A short link for a toy rover. Its hardest place is beside the receiver, where it supports the drive axle; elsewhere it joins two pins 10 or 20 mm apart. Datum: the drive axle's axis.

- The 7.35 mm axle turns in it at 90 rpm.
- Two pegs on the receiver, 7.65 mm across and 4.9 mm long, enter parallel to the axle, 10 mm above and 10 mm below it.
- In other places 7.62 mm pins enter from either face.
- A gear 10 mm outboard of the link's middle plane loads the axle with up to 8 N.
- Room between receiver and gear: 10.9 mm. A post ends 15.1 mm above the axis.
- Pushed on by hand, indoors, and pulled apart again many times.
- 150,000 are needed yearly.

Three holes in line, 10 mm apart, do every job: the outer two grip and the middle one carries the axle. All are 7.6 mm, so the 7.65 mm pegs are tight and the 7.35 mm axle has 0.25 mm of play.

The rod is 9.8 mm thick. That fills most of the 10.9 mm gap and gives the axle a long bearing under the overhung gear. At 29.8 mm long it ends 0.2 mm short of the post. The ends are round about the outer holes, which leaves an even wall of 1.1 mm there.

I mould it in ABS, parted at half thickness with 1° of draft each way. Both faces are alike, with a wider mouth at every hole, so a child can fit it either way round. Pockets between the holes keep the plastic from being thick there.

CAD program (CadQuery, mm):

```python
"""3-hole wide rod. The drive axle's axis is z, through the middle hole, with z = 0 at half thickness; x, along the row, points up beside the receiver."""

import cadquery as cq

PITCH = 10
BAR = 9.8
DRAFT = 1
HOLE, MOUTH, MOUTH_DEPTH = 7.6, 8.4, 0.6
HOLE_LAND = 2  # depth from which a pin hole grips
POCKET_DEPTH = 4.2

HOLE_MOUTH = [(MOUTH / 2 - 0.02, MOUTH_DEPTH), (HOLE / 2 + 0.08, MOUTH_DEPTH), (HOLE / 2 + 0.02, 1), (HOLE / 2, HOLE_LAND)]  # radius and depth


def pin_hole():
    """A plain pin hole with a mouth in both faces."""
    half = [(0, BAR / 2 + 0.1), (MOUTH / 2, BAR / 2 + 0.1), *[(r, BAR / 2 - z) for r, z in HOLE_MOUTH]]
    outline = [(r, -z) for r, z in half] + half[::-1]
    return cq.Workplane("XZ").polyline(outline).close().revolve(360, (0, 0), (0, 1))


def pocket_pair():
    """The three-cornered pockets between two neighbouring holes."""
    return (
        cq.Workplane("XY", origin=(0, 0, -BAR / 2))
        .polyline([(-1.6, 3.85), (0, 1.7), (1.6, 3.85)])
        .close()
        .extrude(POCKET_DEPTH, taper=1.5)
        .mirror("XZ", union=True)
        .mirror("XY", union=True)
    )


places = [-PITCH, 0, PITCH]
length = places[-1] - places[0] + BAR

rod = (
    cq.Workplane("XY")
    .slot2D(length, BAR)
    .extrude(BAR / 2, taper=DRAFT)
    .mirror("XY", union=True)
)

for x in places:
    rod = rod.cut(pin_hole().translate((x, 0, 0)))

for x in places[:-1]:
    rod = rod.cut(pocket_pair().translate((x + PITCH / 2, 0, 0)))

result = rod
```
